Design the frame of a two-legged indoor table walker, ten a year. Datum: motor shaft; x along it from the middle plane, y back, z up along the motor.

- Gear motor: box 18.8 (x) by 22.5 (y), z 11.3 to −26.3, can below. It has 3 mm cross holes at y ±8.75, z −20.5, and a 4 mm peg, 2 high, at z −11 on +x. Pinions with 9 mm hubs sit on both shaft ends.
- Four 44 mm gears start at x ±14.8, on M3 stub axles at (y, z) = (−14.5, 28.1) and (10.1, −29.9). Their bearings rest at x ±16 on brass hexagon posts, 5.5 across flats, 5 long.
- Assembly pins, 1.75 mm: 16 mm from each axle towards the other, and 7 mm forward of the shaft, square to the axle line.
- In front: two AAA cells (10.5 x 44.5 maximum), contacts 7 mm square, slide switch 8.5 x 3.7.

One side's axles may carry the whole 1.7 N weight.

The loads are small, so the frame is shaped by how things go in. It is one PLA print, made on the tray's front face with the cheeks upward.

The cheeks stand 19.2 mm apart. Slots 10.2 mm wide, open at the back, let the motor slide in with its shaft. Two screws clamp it to the left cheek and leave 0.4 mm at the right, so the cheeks are not pulled together.

The axle posts sit in hexagon sockets, 5.7 across flats and 3 mm deep, which stop them turning. The lower sockets have a floor. The upper ones are open inside, with a groove for a washer and room for a nut.

Each cell bay is 10.7 mm wide, and 45° slopes leave a 4.7 mm roof to bridge. A lip covers 1.6 mm of the cell's flat end and a notch catches its nub, so the open tray holds the cells. The contacts slide in from behind with their leads already soldered. The switch stands on a 2 mm tab below, its pins through a slot.

The model, in FreeCAD:

```python
"""Body. Battery tray, switch tab and the two cheeks that hold motor and axles."""

import math
import FreeCAD as App
import Part
from FreeCAD import Vector

GEAR_TEETH = 42
PINION_TEETH = 21
AXLE_SPAN = 63
MESH_PITCHES = 30  # a whole number of pitches between the two meshes lets equal gears stand parallel
MESH_SPREAD = MESH_PITCHES * 360 / (GEAR_TEETH + PINION_TEETH)
SHAFT_Y = AXLE_SPAN / 2 / math.tan(math.radians(MESH_SPREAD / 2))
GEAR_LIP = 1.2  # behind the bearing
PUSH_FIT = 0.2  # on a printed seat or socket, which comes out 0.1 to 0.2 small
TIMING_HOLE = 2
GEAR_TIMING_R, PINION_TIMING_R = 16, 7
EDGE = 0.4  # lead-ins for the motor and the hexagon sockets
TILT = 23  # of motor and tray
M3_HOLE = 3.4
M3_AF = 5.5
SOCKET_AF = M3_AF + PUSH_FIT
WIDE_WASHER_D = 9
WIDE_WASHER_T = 0.8
SUNK_HEAD_D = 6.72
AXLE_POST_L = 5  # length
BOX_W, BOX_T = 22.5, 18.8
MOUNT_Y, MOUNT_Z = 8.75, -20.5
PEG_H = 2
PEG_Z = -11
CELL_L = 44.3
PLATE_W, PLATE_T = 7, 0.3
BUTTON_H = 0.8
COIL_L = 1.8  # as fitted; its turns nest, down to 0.5
BODY_W = 28
MOTOR_PLAY = 0.4  # the gearbox is screwed to the left cheek and clears the right
FACE_Y = -25.5
BACK_Y = -12.2
TRAY_TOP, TRAY_BOTTOM = 26, -27.5
HEEL_Y = -8  # where the cheeks slope down to the lower axle
TAB_END, TAB_T, TAB_R = -35.5, 2, 3
BAY_W = 10.7  # takes the largest AAA cell of IEC 60086, 10.5 x 44.5
BAY_SLOPE = 3  # the cell lies in a trough of 45 degrees
BAY_X = 6.4
BAY_Y = -18.8  # the cell lies deep enough to pass under the hood
BAY_Z, BAY_L = -0.5, 45  # the window's middle and length, on the tray's face
HOOD, HOOD_T, HOOD_BEVEL = 1, 1.2, 0.8  # lip at each bay's spring end
HOOD_LAP = 1.6  # of the cell's flat end under that lip; 0.6 with the shortest cell
NUB_CATCH, NUB_NOTCH_W = 0.6, 4.8  # the nub clicks so far into a notch in the end wall
RAMP_L = 3.6  # leads the nub down to its notch, and leaves room for a fingernail
PLATE_SLOT_T = 0.6
SLIT_W, SLIT_PLAY = 3.2, 1  # pass a tag with its lead soldered on
COIL_GATE_W, COIL_GATE_L = 6, 5  # passes the free coil
SWITCH_Z = -31.5
SWITCH_SLOT_L, SWITCH_SLOT_W = 6.6, 2  # passes the switch's pins with their leads soldered on
LUG_R = 7.5
LUG_BLEND = 1  # rounds the tray's upper corners and runs on over the lugs
NUT_ROOM_R = 3.5
LOW_BOSS_R = 8.5
NOTCH_W = 10.2
PEG_SLOT_W = 4.5
NUT_POCKET = 2.6
HEAD_SINK = 1.2
SKIN = 1.2
LEFT_CHEEK_X, RIGHT_CHEEK_X = BOX_T / 2, -BOX_T / 2 - MOTOR_PLAY
CHEEK_OUT = BODY_W / 2
GEAR_GAP = 0.8
GEAR_IN = CHEEK_OUT + GEAR_GAP
AXLE_BEARING_X = GEAR_IN + GEAR_LIP
LUG_IN = AXLE_BEARING_X - AXLE_POST_L
X_AXIS = Vector(1, 0, 0)
tilt = App.Rotation(X_AXIS, TILT)
UPPER_AXLE = tilt.multVec(Vector(0, -SHAFT_Y, AXLE_SPAN / 2))
LOWER_AXLE = tilt.multVec(Vector(0, -SHAFT_Y, -AXLE_SPAN / 2))
TIMING_HOLES = [tilt.multVec(Vector(0, y, z)) for y, z in
                ((-SHAFT_Y, AXLE_SPAN / 2 - GEAR_TIMING_R), (-PINION_TIMING_R, 0), (-SHAFT_Y, GEAR_TIMING_R - AXLE_SPAN / 2))]
CELL_FOOT = BAY_L / 2 - HOOD + HOOD_LAP
SPRING_SEAT = CELL_FOOT + COIL_L + PLATE_T
NUB_WALL = CELL_FOOT - CELL_L + NUB_CATCH
BUTTON_SEAT = CELL_FOOT - CELL_L - BUTTON_H - PLATE_T
TAG_OFFSET = (PLATE_W - PLATE_T) / 2
LOWER_TAG_Y, UPPER_TAG_Y = BAY_Y + TAG_OFFSET, BAY_Y - TAG_OFFSET


def line(start, end):
    return Part.LineSegment(start, end).toShape()


def arc(start, end, centre, radius):
    """Arc of less than half a turn."""
    middle = centre + (start + end - centre * 2).normalize() * radius
    return Part.Arc(start, middle, end).toShape()


def tangent(c1, r1, c2, r2):
    """Ends of the line that passes two circles on their right; a point is a circle of radius 0."""
    d = c2 - c1
    angle = math.atan2(d.z, d.y) - math.acos((r1 - r2) / d.Length)
    normal = Vector(0, math.cos(angle), math.sin(angle))
    return c1 + normal * r1, c2 + normal * r2


def prism(points, along):
    return Part.Face(Part.makePolygon(points + points[:1])).extrude(along)


def slot(start, end, width, along):
    """Slot between two centres, extruded along a vector."""
    tip = (end - start).normalize() * (width / 2)
    side = tip.cross(along).normalize() * (width / 2)
    wire = Part.Wire([
        line(start + side, end + side),
        Part.Arc(end + side, end + tip, end - side).toShape(),
        line(end - side, start - side),
        Part.Arc(start - side, start - tip, start + side).toShape(),
    ])
    return Part.Face(wire).extrude(along)


def hexagon(x, centre, inradius):
    """Hexagon across the X axis, with corners up and down."""
    r = inradius / math.cos(math.radians(30))
    angles = [math.radians(30 + 60 * i) for i in range(6)]
    points = [Vector(x, centre.y + r * math.cos(a), centre.z + r * math.sin(a)) for a in angles]
    return Part.makePolygon(points + points[:1])


def rod(radius, x, length, centre):
    """Cylinder along the X axis."""
    return Part.makeCylinder(radius, length, Vector(x, centre.y, centre.z), X_AXIS)


mounts = [Vector(0, y, MOUNT_Z) for y in (-MOUNT_Y, MOUNT_Y)]
bays = [App.Placement(Vector(side * BAY_X, 0, BAY_Z), App.Rotation(Vector(0, 1, 0), turn))
        for side, turn in ((-1, 0), (1, 180))]  # z toward the spring
washer_r = WIDE_WASHER_D / 2 + PUSH_FIT

# Cheeks
top = Vector(0, FACE_Y, TRAY_TOP)
bottom = Vector(0, FACE_Y, TRAY_BOTTOM)
heel = Vector(0, HEEL_Y, TRAY_BOTTOM)
boss_start = tangent(heel, 0, LOWER_AXLE, LOW_BOSS_R)[1]
boss_end, lug_start = tangent(LOWER_AXLE, LOW_BOSS_R, UPPER_AXLE, LUG_R)
lug_end = tangent(UPPER_AXLE, LUG_R, top, 0)[0]
profile = Part.Face(Part.Wire([
    line(top, bottom),
    line(bottom, heel),
    line(heel, boss_start),
    arc(boss_start, boss_end, LOWER_AXLE, LOW_BOSS_R),
    line(boss_end, lug_start),
    arc(lug_start, lug_end, UPPER_AXLE, LUG_R),
    line(lug_end, top),
]))
# the motor's shaft slides in from behind
notch = slot(Vector(-CHEEK_OUT, 0, 0), Vector(-CHEEK_OUT, 2 * BOX_W, 0), NOTCH_W, Vector(BODY_W, 0, 0))
above_tray = Part.makeBox(2 * LUG_IN, -2 * FACE_Y, 2 * LUG_R, Vector(-LUG_IN, FACE_Y, TRAY_TOP))
cheeks = []
for inside, outside in ((LEFT_CHEEK_X, CHEEK_OUT), (RIGHT_CHEEK_X, -CHEEK_OUT)):
    cheek = profile.translated(Vector(inside, 0, 0)).extrude(Vector(outside - inside, 0, 0)).cut(notch)
    upper = [e for e in cheek.Edges if abs(e.CenterOfMass.x - outside) < 0.01 and e.CenterOfMass.z > TRAY_TOP]
    cheek = cheek.makeFillet(LUG_BLEND, upper)
    rear = [e for e in cheek.Edges if isinstance(e.Curve, Part.Line) and abs(e.CenterOfMass.x) < LUG_IN
            and e.Length > 2 * LUG_R and e.CenterOfMass.y > BACK_Y]
    cheek = cheek.makeChamfer(EDGE, rear)  # lead-in for the motor
    cheeks.append(cheek.cut(above_tray))

# Tray and tab
tab = Part.makeBox(BODY_W, TAB_T, TRAY_BOTTOM - TAB_END, Vector(-BODY_W / 2, FACE_Y, TAB_END))
tab = tab.makeFillet(TAB_R, [e for e in tab.Edges if abs(e.Length - TAB_T) < 0.01 and e.CenterOfMass.z < SWITCH_Z])
switch_x = (SWITCH_SLOT_L - SWITCH_SLOT_W) / 2
tab = tab.cut(slot(Vector(-switch_x, FACE_Y, SWITCH_Z), Vector(switch_x, FACE_Y, SWITCH_Z), SWITCH_SLOT_W, Vector(0, TAB_T, 0)))
tray = Part.makeBox(2 * LUG_IN, BACK_Y - FACE_Y, TRAY_TOP - TRAY_BOTTOM, Vector(-LUG_IN, FACE_Y, TRAY_BOTTOM))
body = tray.fuse(cheeks[0]).fuse(cheeks[1]).fuse(tab).removeSplitter()

# Bays for two AAA cells, head to foot
half = BAY_W / 2
trough = prism([Vector(x, y, NUB_WALL) for x, y in
                ((-half, FACE_Y + HOOD_T), (half, FACE_Y + HOOD_T), (half, BAY_Y + half - BAY_SLOPE),
                 (half - BAY_SLOPE, BAY_Y + half), (BAY_SLOPE - half, BAY_Y + half), (-half, BAY_Y + half - BAY_SLOPE))],
               Vector(0, 0, SPRING_SEAT - PLATE_T - NUB_WALL))
# window, from the nub's ramp to the hood
window = prism([Vector(-half, y, z) for y, z in
                ((FACE_Y, -BAY_L / 2), (FACE_Y + RAMP_L, NUB_WALL), (FACE_Y + RAMP_L, BAY_L / 2 - HOOD),
                 (FACE_Y + HOOD_BEVEL, BAY_L / 2 - HOOD), (FACE_Y, BAY_L / 2))],
               Vector(BAY_W, 0, 0))

# The contacts slide in from behind with their leads on
plate_w = PLATE_W + PUSH_FIT
plate_slots = [Part.makeBox(plate_w, 2 * BOX_W, PLATE_SLOT_T, Vector(-plate_w / 2, BAY_Y - plate_w / 2, z))
               for z in (BUTTON_SEAT, SPRING_SEAT - PLATE_SLOT_T)]
coil_gate = Part.makeBox(COIL_GATE_W, BACK_Y - BAY_Y, COIL_GATE_L, Vector(-COIL_GATE_W / 2, BAY_Y, SPRING_SEAT - COIL_GATE_L))
nub_notch = slot(Vector(0, BAY_Y, BUTTON_SEAT), Vector(0, 2 * BACK_Y - BAY_Y, BUTTON_SEAT), NUB_NOTCH_W,
                 Vector(0, 0, NUB_WALL - BUTTON_SEAT))
for bay in bays:
    for tool in [trough, window] + plate_slots + [coil_gate, nub_notch]:
        body = body.cut(tool.transformed(bay.toMatrix()))
for y, low, high in ((UPPER_TAG_Y, BAY_Z - BUTTON_SEAT, TRAY_TOP), (LOWER_TAG_Y, TRAY_BOTTOM, BAY_Z + BUTTON_SEAT)):
    for x in (-BAY_X, BAY_X):
        body = body.cut(Part.makeBox(SLIT_W, BACK_Y - y + SLIT_PLAY, high - low, Vector(x - SLIT_W / 2, y - SLIT_PLAY, low)))

# Room for the upper axles' nuts and a spanner, and grooves that hold their washers
body = body.cut(rod(NUT_ROOM_R, -LUG_IN, 2 * LUG_IN, UPPER_AXLE))
body = body.cut(Part.makeBox(2 * LUG_IN, 2 * LUG_R, 2 * washer_r, UPPER_AXLE + Vector(-LUG_IN, 0, -washer_r)))
groove_t = WIDE_WASHER_T + PUSH_FIT
for x in (-LUG_IN, LUG_IN - groove_t):
    body = body.cut(rod(washer_r, x, groove_t, UPPER_AXLE))

# Hexagon sockets with a lead-in: for the four axle posts, the lower ones on a floor, and for the motor screws' nuts
axles = [UPPER_AXLE, LOWER_AXLE]
for x, way, places, depth in ((CHEEK_OUT, -1, axles, CHEEK_OUT - LUG_IN), (-CHEEK_OUT, 1, axles, CHEEK_OUT - LUG_IN), (RIGHT_CHEEK_X, -1, mounts, NUT_POCKET)):
    for place in places:
        socket = Part.Face(hexagon(x, place, SOCKET_AF / 2)).extrude(Vector(way * depth, 0, 0))
        lead_in = Part.makeLoft([hexagon(x, place, SOCKET_AF / 2 + EDGE), hexagon(x + way * EDGE, place, SOCKET_AF / 2)], True, True)
        body = body.cut(socket).cut(lead_in)

# Holes for the lower axles' tips and for the timing pins
body = body.cut(rod(M3_HOLE / 2, -CHEEK_OUT, BODY_W, LOWER_AXLE))
for place in TIMING_HOLES:
    body = body.cut(rod(TIMING_HOLE / 2, -CHEEK_OUT, BODY_W, place))

# Motor screws, sunk in the left cheek and blind in the right
head_x = CHEEK_OUT - HEAD_SINK
head_r = SUNK_HEAD_D / 2
for place in mounts:
    body = body.cut(rod(M3_HOLE / 2, SKIN - CHEEK_OUT, BODY_W - HEAD_SINK - SKIN, place))
    body = body.cut(Part.makeCone(head_r, 0, head_r, Vector(head_x, place.y, place.z), Vector(-1, 0, 0)))
    body = body.cut(rod(head_r, head_x, 2 * HEAD_SINK, place))

# Groove for the motor's locating peg
body = body.cut(slot(Vector(0, 0, PEG_Z), Vector(0, 2 * BOX_W, PEG_Z), PEG_SLOT_W, Vector(LEFT_CHEEK_X + PEG_H + MOTOR_PLAY, 0, 0)))

result = body.removeSplitter()
Part.show(result)
```
